Load deck of a transport robot, 200 a year. It carries two magazines of 50 kg, mustn't hold static, and the side covers hang from it.

Datum: centre line above the drive axle; x forward. The covers' opening runs from x = −352 to 367, 434 wide, corners R37, ends bowed to R1,342. Cross-bars 30 wide lie beneath at x = −230, −62, 78 and 246, with M6 fixings at y ±176. Cover ledges take M4 at y ±207, x = 8, 8 ±160 and 8 ±288; a tail support at (−342, ±10).

On top: eight 34 mm locators, M5, at x = −270, −123, 51 and 198, y ±36.5; a post at x = 326, M6 at 28 × 172, cable way 26 × 76; its screws pass through the deck into a threaded steel bearer beneath, 66 × 220 × 8. A socket well hangs below at x = −6, M4 at 56 × 113, under a flush lid 64 × 100. Add-on equipment needs M6 threads near the cross-bars.

The plate follows the covers' opening with 1 mm of gap all round: 717 × 432.

Thickness comes from the load and the threads. With 500 N in the middle of the 140 mm span that holds the socket opening, where only 254 mm of a magazine's 355 are left, 6 mm sees 11 MPa. It also gives the locators' M5 screws a full diameter of thread, and takes countersunk M6 heads, so magazines stand on a flat face. Aluminium keeps it near 5 kg.

The screws to cross-bars, ledges and tail support are all countersunk. The post's holes are plain, since its foot covers them. Eight spare M6 threads stand at y ±176, 20 to 30 mm beside the cross-bars' screws. Half the bar and half the screw are 15 + 3 = 18 mm, so at 18 mm a screw that comes through the plate catches the bar's edge. The outer four therefore stand at 20 mm, x = −250 and 266, where it clears the bar by 2 mm.

The outline and openings are laser-cut, and countersinks and threads follow in a jig. A black dissipative powder coat leads static away where plain paint would insulate.

The part in FreeCAD (millimetres):

```python
"""Deck."""

import math
import FreeCAD as App
import Part
from FreeCAD import Vector

CLEAR = {3: 3.4, 4: 4.5, 5: 5.5, 6: 6.6}  # clearance holes
SINK = {4: 9, 5: 11.3, 6: 13.5}  # countersinks for ISO 10642
NOSE_X, TAIL_X, HALF_W = 375, -360, 225
BOW_R, CORNER_R = 1350, 45
BOW_SHIFT = 30  # each half's ends lean 1.3 degrees at the centre seam, for draft
RIM_W = 8
TOP_LEDGE_Y = 207
SPINE_SCREW_Y = 10
TAIL_SPINE_X = -342
DECK_T, DECK_MID, DECK_GAP = 6, 8, 1
RIM_SCREWS = (-288, -160, 0, 160, 288)  # from the deck's middle
BEARER_XS, BEARER_SCREW_Y = [DECK_MID + x for x in (-238, -70, 70, 238)], 176
SPARE_XS = [DECK_MID + x for x in (-258, -100, 100, 258)]  # M6 holes for add-on equipment; their screws pass beside the bearers
WELL_X = -6
WELL_SCREWS = (56, 113)
LID = (64, 100)
LOCATOR_D = 34
LOCATOR_PLAY = 1.5
POST_X = 326
FOOT_SCREWS = (28, 172)
DUCT_L, DUCT_W = 26, 76  # cable way through foot, deck and bearer
MAG_W = 320
MAG_GAP = 1
MAG_JOINT_X = -36  # where the two stand back to back
MAG_WINDOW = (78, 110)
MAG_WINDOW_X = 53


def grid(size, at=(0, 0)):
    """The four corners of a hole pattern."""
    return [(at[0] + i * size[0] / 2, at[1] + j * size[1] / 2) for i in (-1, 1) for j in (-1, 1)]


SIDES = (1, -1)  # front and rear magazine are the same, turned about
TAIL_SPINE_TOP = [(TAIL_SPINE_X, j * SPINE_SCREW_Y) for j in (1, -1)]
DECK_RIM = [(DECK_MID + x, j * TOP_LEDGE_Y) for j in (1, -1) for x in RIM_SCREWS]
DECK_SCREWS = [(x, j * BEARER_SCREW_Y) for x in BEARER_XS for j in (-1, 1)]
DECK_SPARES = [(x, j * BEARER_SCREW_Y) for x in SPARE_XS for j in (-1, 1)]
MAGAZINES = [MAG_JOINT_X + side * (MAG_W + MAG_GAP) / 2 for side in SIDES]
LOCATORS = [p for x in MAGAZINES for p in grid((2 * MAG_WINDOW_X + MAG_WINDOW[0] - LOCATOR_D - 2 * LOCATOR_PLAY, MAG_WINDOW[1] - LOCATOR_D - 2 * LOCATOR_PLAY), (x, 0))]


def fillet_upright(solid, radius, min_y=-math.inf):
    """Round the upright edges of a plate that lie beyond min_y."""
    edges = [e for e in solid.Edges if abs(e.CenterOfMass.z + DECK_T / 2) < 0.01 and e.CenterOfMass.y > min_y]
    return solid.makeFillet(radius, edges)


def half_plate(inset=0.0):
    """The left half of the body's plan, as a plate below z = 0."""
    reach, r, side = math.sqrt(BOW_R**2 - BOW_SHIFT**2), BOW_R - inset, HALF_W - inset
    front, rear = [
        [Vector(centre + way * math.sqrt(r**2 - (y + BOW_SHIFT) ** 2), y, 0) for y in (0, side / 2, side)]
        for centre, way in ((NOSE_X - reach, 1), (TAIL_X + reach, -1))
    ]
    plan = Part.Wire([
        Part.Arc(front[0], front[1], front[2]).toShape(),
        Part.LineSegment(front[2], rear[2]).toShape(),
        Part.Arc(rear[2], rear[1], rear[0]).toShape(),
        Part.LineSegment(rear[0], front[0]).toShape(),
    ])
    plate = Part.Face(plan).extrude(Vector(0, 0, -DECK_T))
    return fillet_upright(plate, CORNER_R - inset, side - 1)


def opening(length, width, radius, x):
    """A rounded rectangle through the deck, centred on (x, 0)."""
    box = Part.makeBox(length, width, DECK_T, Vector(x - length / 2, -width / 2, -DECK_T))
    return fillet_upright(box, radius)


half = half_plate(inset=RIM_W + DECK_GAP)
deck = half.fuse(half.mirror(Vector(0, 0, 0), Vector(0, 1, 0))).removeSplitter()

cuts = [
    opening(DUCT_L, DUCT_W, 10, POST_X),
    opening(LID[0] + DECK_GAP, LID[1] + DECK_GAP, 6.5, WELL_X),
]
for d, spots in ((4, DECK_RIM + TAIL_SPINE_TOP), (6, DECK_SCREWS)):
    for x, y in spots:
        hole = Part.makeCylinder(CLEAR[d] / 2, DECK_T, Vector(x, y, -DECK_T))
        sink = Part.makeCone(SINK[d] / 2, CLEAR[d] / 2, (SINK[d] - CLEAR[d]) / 2, Vector(x, y, 0), Vector(0, 0, -1))
        cuts += [hole, sink]
for d, spots in ((CLEAR[6], grid(FOOT_SCREWS, (POST_X, 0))), (6, DECK_SPARES), (5, LOCATORS), (4, grid(WELL_SCREWS, (WELL_X, 0)))):
    for x, y in spots:
        cuts.append(Part.makeCylinder(d / 2, DECK_T, Vector(x, y, -DECK_T)))

result = deck.cut(cuts)
Part.show(result)
```
